- Holds the motor of a humanoid robot's hip yaw drive on its gear; four a year.
- Datum: the gear ring's rear face. The ring is 70 mm across and 7.5 thick, with twelve screw holes on a 62 circle. M3 threads, 9 deep, lie beyond it.
- On that face lie a seal plate, 52.94 across and 1.5 thick, and round it an O-ring of 1 mm cord.
- Stator: 50 across, stack from 6 to 20 mm, windings 46 across from 2 to 24. Peak torque 0.85 N m.
- Rotor bearings 10 x 19 x 5, at 25.5 to 30.5 and 32.5 to 37.5.
- An encoder cap, 44 across, sits at 37.5 with two M3 screws on a 36 circle.
- The motor cable leaves sideways in a bush 6.4 across.
- The finished drive is lifted through a 77 mm hole.
- Indoors; the motor's heat must get out.

Everything here is round and on one axis, so I turn it from 6061 bar, which also carries the stator's heat away. Two chuckings do it.

A collar 75 mm across reaches 3 mm over the gear ring and centres the motor on the gear. It still passes the 77 mm hole. The flange is 4 mm thick, so an M3 x 18 screw passes flange and ring and keeps 6.5 mm of thread.

The stator is bonded into a 50.06 mm bore against a shoulder at 20 mm. Peak torque puts only 34 N on some 2,200 mm² of glue, so the wall can be 2.5 mm. A 2 mm rib between the bearing seats gives both outer rings a stop.

The cable hole is centred at 24 mm. It breaks into the winding room and leaves the stator's shoulder whole by 0.8 mm. A groove 0.75 deep squeezes the O-ring by a quarter. The end boss is 45 across, enough to seat the encoder cap.

CAD program (build123d, mm):

```python
"""Yaw motor housing. z = 0 is the drive's output face; the gear ring's rear face lies at z = 51.8."""

import math
from collections import namedtuple
from functools import cache
from build123d import *

CLEAR = {2: 2.4, 2.5: 2.9, 3: 3.4, 4: 4.5, 5: 5.5, 6: 6.6}
BOND = 0.06  # glue gap on a diameter
LEAD_IN = 0.5
Wave = namedtuple("Wave", "name od width pcd m length proud pitch_d boss bore boss_pcd boss_n hub shaft roller case reader drive motor brake")
HIP_WAVE = Wave("Hip", 85, 10, 75, 4, 37, 5.2, 63.5, 40, 20, 30, 8, 25, 11, (40, 65, 10), 90, 59, "Hip", (60, 10, 19, 43, 33), True)  # size 25
YAW_WAVE = Wave("Yaw", 70, 7.5, 62, 3, 33.5, 4.7, 50.8, 32, 16, 24, 8, 21, 9, (30, 55, 10), 75, 49, "Yaw", (50, 14, 22, 35, 26), False)  # size 20
NOSE = 10  # where the crossed roller bearing begins
PILOT = 3
CLAMP_RING_T = 3
SPLINE_SCREWS = 12
ROTOR_BEARING = (10, 19, 5)  # 6800
IDLER_BEARING = (45, 58, 7)  # 6809, on the hip pitch drive only; the yaw housing's boss is as wide as its bore
IDLER_SHOULDER, IDLER_GAP = 48, 0.5  # it bears on the inner ring only, and keeps the outer ring and the thigh plate so far off the end wall
ENCODER_PCD = 36
BRAKE_L = 12
LEAD_SLOT = (6, 16.5, 0.8)  # width, inner end, and what is left of the end wall: the leads pass under the idler bearing
BUSH = (5.4, 6.4, 4.5)
MOTOR_FLANGE, WINDING_ROOM, WINDING_IN = 4, 5.5, 2  # the end winding has this room over the stack, and lies so far inside its rim
PORT_RISE, PORT_TURN = BUSH[1] / 2 + 0.8, 30  # the cable's port leaves the stack's shoulder whole, and lies this far round from the sensors' leads
SEAL_WEB = (0.5, 1.5)
O_GROOVE = (1.35, 0.75)
THIGH_INSIDE = 40
X, Y, Z = Vector(1, 0, 0), Vector(0, 1, 0), Vector(0, 0, 1)
UNDER = (Align.CENTER, Align.CENTER, Align.MAX)


def polar(radius, angle):
    return radius * math.cos(math.radians(angle)), radius * math.sin(math.radians(angle))


def seats(way, *points):
    """Places for holes and their screws: z points out of the work."""
    return [Location(Plane(p, x_dir=Y if abs(Vector(way).X) > 0.99 else X - Vector(way) * Vector(way).X, z_dir=way)) for p in points]


def circle_seats(pcd, count, z, way=Z, start=0):
    return seats(way, *[(*polar(pcd / 2, start + 360 * k / count), z) for k in range(count)])


def drill(places, d, depth):
    with Locations(*places):
        Cylinder(d / 2, depth, align=UNDER, mode=Mode.SUBTRACT)


def outline(points, plane=Plane.XY):
    """A face from corners (u, v) or (u, v, radius)."""
    corners, ends = [Vector(p[0], p[1]) for p in points], []
    for k, p in enumerate(points):
        here = corners[k]
        back, on = (corners[k - 1] - here).normalized(), (corners[(k + 1) % len(points)] - here).normalized()
        cut = p[2] / math.tan(math.radians(back.get_angle(on)) / 2) if len(p) > 2 else 0
        ends.append((here + back * cut, -back, here + on * cut))
    return joined(ends, plane)


def joined(ends, plane):
    edges = []
    for (start, way, end), after in zip(ends, ends[1:] + ends[:1]):
        if (end - start).length > 1e-6:
            edges.append(Edge.make_tangent_arc(start, way, end))
        if (after[0] - end).length > 1e-6:
            edges.append(Edge.make_line(end, after[0]))
    return plane * Face(Wire(edges))


def oblong(u, v, radius):
    return [(u[0], v[0], radius), (u[1], v[0], radius), (u[1], v[1], radius), (u[0], v[1], radius)]


def slab(face, way, amount, mode=Mode.ADD):
    extrude(face, amount, dir=way, mode=mode)


def turned(points):
    """The half section of a round piece about z, from corners (diameter, z) or (diameter, z, chamfer)."""
    corners, out = [Vector(p[0] / 2, p[1]) for p in points], []
    for k, p in enumerate(points):
        near = (corners[k - 1], corners[(k + 1) % len(points)])
        out += [corners[k] + (q - corners[k]).normalized() * p[2] for q in near] if len(p) > 2 else [corners[k]]
    return outline([(c.X, c.Y) for c in out], Plane.XZ)


Levels = namedtuple("Levels", "bearing cup boss hub spline top stack port wall end tip")


def levels(w):
    """Heights in a strain wave unit, from the output bearing's back to the end of the motor housing, and of the brake on it."""
    cup = NOSE + w.roller[2] + CLAMP_RING_T
    spline = cup + w.length - w.proud - w.width
    top = spline + w.width
    stack = top + 2 + (w.motor[2] - w.motor[1]) / 2
    port, wall = (stack + w.motor[1] + rise for rise in (PORT_RISE, WINDING_ROOM))
    end = wall + 2 * ROTOR_BEARING[2] + 2
    return Levels(NOSE + w.roller[2], cup, cup + round(0.084 * w.pitch_d, 1), spline - w.proud, spline, top, stack, port, wall, end, end + BRAKE_L * w.brake)


def gear_room(w):
    """The bore round the flexspline, and that of the O-rings."""
    return round(w.pitch_d + 2.5)


def port_seats(w, radius):
    return [Rot(0, 0, -PORT_TURN) * p for p in seats(Y, (0, radius, levels(w).port))]


def spline_seats(w, z):
    return circle_seats(w.pcd, SPLINE_SCREWS, z, Z, 180 / SPLINE_SCREWS)


def brake_seats(z):
    return circle_seats(ENCODER_PCD, 3, z, Z, 30)


def lead_slot(low, high):
    width, start, _ = LEAD_SLOT
    slab(outline(oblong((-width / 2, width / 2), (start, 45), width / 2), Plane.XY.offset(low)), Z, high - low, Mode.SUBTRACT)


def encoder_seats(z):
    return circle_seats(ENCODER_PCD, 2, z)


def motor_housing(w):
    z, (stator, stack, *_), boss, seat = levels(w), w.motor, IDLER_BEARING[0], ROTOR_BEARING[1]
    body = [(stator + 5, z.wall + 3, LEAD_IN), (boss, z.wall + 3)] if stator + 5 > boss else []
    if w is HIP_WAVE:
        plate = 2 * THIGH_INSIDE
        body = [(stator + 5, plate - IDLER_GAP, 0.2), (IDLER_SHOULDER, plate - IDLER_GAP), (IDLER_SHOULDER, plate), (boss, plate)]
    room, groove, floor = gear_room(w), gear_room(w) + 2 * O_GROOVE[0], z.top + O_GROOVE[1]
    flange, winding = z.top + MOTOR_FLANGE, stator / 2 - WINDING_IN
    with BuildPart() as housing:
        revolve(turned([(w.od, z.top - PILOT, LEAD_IN), (w.case, z.top - PILOT, LEAD_IN), (w.case, flange, LEAD_IN), (stator + 5, flange), *body,
                        (boss, z.end, LEAD_IN),
                        (seat, z.end, LEAD_IN), (seat, z.end - ROTOR_BEARING[2]), (seat - 2, z.end - ROTOR_BEARING[2]), (seat - 2, z.wall + ROTOR_BEARING[2]),
                        (seat, z.wall + ROTOR_BEARING[2]), (seat, z.wall, LEAD_IN),
                        (stator - 2, z.wall), (stator - 2, z.stack + stack), (stator + BOND, z.stack + stack), (stator + BOND, z.top + SEAL_WEB[1], LEAD_IN),
                        (room, z.top + SEAL_WEB[1]), (room, floor), (groove, floor), (groove, z.top), (w.od, z.top)]), Axis.Z)
        drill(spline_seats(w, flange), CLEAR[w.m], MOTOR_FLANGE)
        drill(brake_seats(z.end) if w.brake else encoder_seats(z.end), 3, 8)
        drill(port_seats(w, winding + 6), BUSH[1], 6)
        with Locations(*port_seats(w, winding)):
            Cone(0, BUSH[1] / 2, 0.3 * BUSH[1], align=UNDER, mode=Mode.SUBTRACT)  # the drill's point
        if w is HIP_WAVE:
            lead_slot(z.wall + LEAD_SLOT[2], z.end)
    return housing.part


@cache
def make_yaw_motor_housing():
    return motor_housing(YAW_WAVE)


result = make_yaw_motor_housing()
```
